- Floor of a quadcopter's body: it joins four arm hinges, two legs and a hanging battery tray. 500 a year.
- Datum: plate centre, x to the legs.
- Hinges: on each 45° diagonal, two 4 mm wide feet lie 12.6 mm either side. M2.5 threads are 76.5 and 99 mm out along it, and a 2 mm dowel 80.5 mm.
- A folded arm hangs 102.5 mm out on the diagonal.
- Leg sockets: M2.5 threads on 18 x 40 mm, centred at x = ±68.2 mm.
- Tray pillars: M2.5 on 72 x 92 mm.
- Circuit boards: M3, eight places on a 74 mm circle.
- Three 3 mm motor leads arrive between each pair of feet; battery leads come from below, and others may come up through the legs, which have a 14 mm bore.
- A hard landing puts 86 N on each leg, 117 mm outboard of its socket.
- Boards must not short on it.

Each leg twists the plate with 86 N x 0.117 m = 10 N·m, so this is a bending part. I use 2.4 mm glass-epoxy sheet, drilled and routed. It insulates the boards and costs less than carbon, at the price of some stiffness.

The outline is a 174 mm square with its corners cut at 102 mm, which leaves at least 0.5 mm to a hanging arm. Wide slots and strap slots go only along the front and back edges; the two sides that carry the legs do without them.

Between each pair of hinge feet, a slot of 31 x 18 mm passes the motor leads and still leaves 4.5 mm of sheet at the cut edge. Four 14 mm holes, and one of 18 mm over each leg, serve the other leads, and a spoked opening vents the middle. Holes for M2.5 screws are 2.7 mm, and those for the boards' M3 screws 3.2 mm. The dowel holes are 2.05 mm, a slip fit, so the dowels place each hinge and the screws only clamp it.

The part in CadQuery (millimetres):

```python
"""Bottom plate."""

from math import cos, radians, sin
import cadquery as cq

ARM_ANGLES = (45, 135, 225, 315)
BOTTOM_Z = 311  # floor to the bottom plate's upper face
TRACK = 370
LEG_ANGLES = (0, 180)
LEG_SPLAY = 21.5
SIDES = (-1, 1)
M25_CLEAR = 2.7
M3_CLEAR = 3.2
PLATE_W = 174
PLATE_CORNER_R = 4
BOTTOM_T = 2.4
BOTTOM_CUT_R = 102
WIDE_SLOT, WIDE_SLOT_AT, WINDOW_R = (72, 11), 71, 1.5
STRAP_SLOT, STRAP_SLOT_AT = (62, 3.5), 57
BOARD_HOLE_R = 37
BOTTOM_SLOT, BOTTOM_SLOT_X = (33, 5), 30.5
HUB_HOLE_D = 9
VENT_D, VENT_W, SPOKE_W, SPOKE_ANGLES = 64, 49, 8, (-33, 33, 90)
LEG_HOLE_D, LEAD_HOLE_D, LEAD_HOLE_GRID = 18, 14, (94, 70)
CABLE_SLOT, CABLE_SLOT_R = (31, 18), 82
STANDOFF_GRID = (72, 92)
PIVOT_R = 121
BRACKET_Y = 12.6
FOOT_SCREW_X = (-44.5, -22)
DOWEL_X = -40.5
DOWEL_HOLE_D = 2.05
SOCKET_SCREW_GRID = (18, 40)
FOAM_D = 24
GEAR_HEIGHT = BOTTOM_Z - BOTTOM_T
SKID_Z = FOAM_D / 2
LEG_SPAN = (GEAR_HEIGHT - SKID_Z) / cos(radians(LEG_SPLAY))
LEG_TOP_X = TRACK / 2 - LEG_SPAN * sin(radians(LEG_SPLAY))


def turned(point, degrees):
    """A point of a sketch, turned about the origin."""
    x, y = point
    c, s = cos(radians(degrees)), sin(radians(degrees))
    return (x * c - y * s, x * s + y * c)


def grid(x_pitch, y_pitch):
    return [(i * x_pitch / 2, j * y_pitch / 2) for i in SIDES for j in SIDES]


def bracket_holes(distances):
    """Where the screws or dowels of all eight hinge feet pass through the plate."""
    return [turned((PIVOT_R + x, s * BRACKET_Y), a) for a in ARM_ANGLES for s in SIDES for x in distances]


def socket_screws():
    return [turned((LEG_TOP_X + x, y), a) for a in LEG_ANGLES for x, y in grid(*SOCKET_SCREW_GRID)]


def bar(length, width, angle):
    """A plate-thick rectangle, turned about the origin."""
    return cq.Workplane("XY").rect(length, width).extrude(BOTTOM_T).rotate((0, 0, 0), (0, 0, 1), angle)


def centre_plate_blank(cut_r):
    """The plate's outline, a square with cut corners, and holes for the buyer's boards."""
    return (
        cq.Workplane("XY")
        .rect(PLATE_W, PLATE_W)
        .extrude(BOTTOM_T)
        .intersect(bar(2 * cut_r, 2 * cut_r, ARM_ANGLES[0]))
        .edges("|Z")
        .fillet(PLATE_CORNER_R)
        .polarArray(BOARD_HOLE_R, 0, 360, 8)
        .circle(M3_CLEAR / 2)
        .cutBlind(BOTTOM_T)
    )


def spoked_vent():
    """Six openings between three spokes, under the power board."""
    vent = cq.Workplane("XY").circle(VENT_D / 2).extrude(BOTTOM_T).intersect(bar(VENT_W, VENT_D, 0))
    for angle in SPOKE_ANGLES:
        vent = vent.cut(bar(2 * VENT_D, SPOKE_W, angle))
    return vent.edges("|Z").fillet(WINDOW_R)


wide_slots = (
    cq.Workplane("XY")
    .pushPoints([(0, s * WIDE_SLOT_AT) for s in SIDES])
    .rect(*WIDE_SLOT)
    .extrude(BOTTOM_T)
    .edges("|Z")
    .fillet(WINDOW_R)
)

plate = (
    centre_plate_blank(BOTTOM_CUT_R)
    .cut(wide_slots)
    .pushPoints([(0, s * STRAP_SLOT_AT) for s in SIDES])
    .slot2D(*STRAP_SLOT)
    .cutBlind(BOTTOM_T)
    .pushPoints([(s * BOTTOM_SLOT_X, 0) for s in SIDES])
    .slot2D(*BOTTOM_SLOT, angle=90)
    .cutBlind(BOTTOM_T)
    .cut(spoked_vent())
    .pushPoints([(0, 0)])
    .circle(HUB_HOLE_D / 2)
    .cutBlind(BOTTOM_T)
)

# Ways for the leads of battery, motors and legs
plate = (
    plate.pushPoints(grid(*LEAD_HOLE_GRID))
    .circle(LEAD_HOLE_D / 2)
    .cutBlind(BOTTOM_T)
    .polarArray(CABLE_SLOT_R, ARM_ANGLES[0], 360, 4)
    .slot2D(*CABLE_SLOT)
    .cutBlind(BOTTOM_T)
    .pushPoints([(s * LEG_TOP_X, 0) for s in SIDES])
    .circle(LEG_HOLE_D / 2)
    .cutBlind(BOTTOM_T)
)

plate = (
    plate.pushPoints(bracket_holes(FOOT_SCREW_X) + socket_screws() + grid(*STANDOFF_GRID))
    .circle(M25_CLEAR / 2)
    .cutBlind(BOTTOM_T)
    .pushPoints(bracket_holes([DOWEL_X]))
    .circle(DOWEL_HOLE_D / 2)
    .cutBlind(BOTTOM_T)
)

result = plate
```
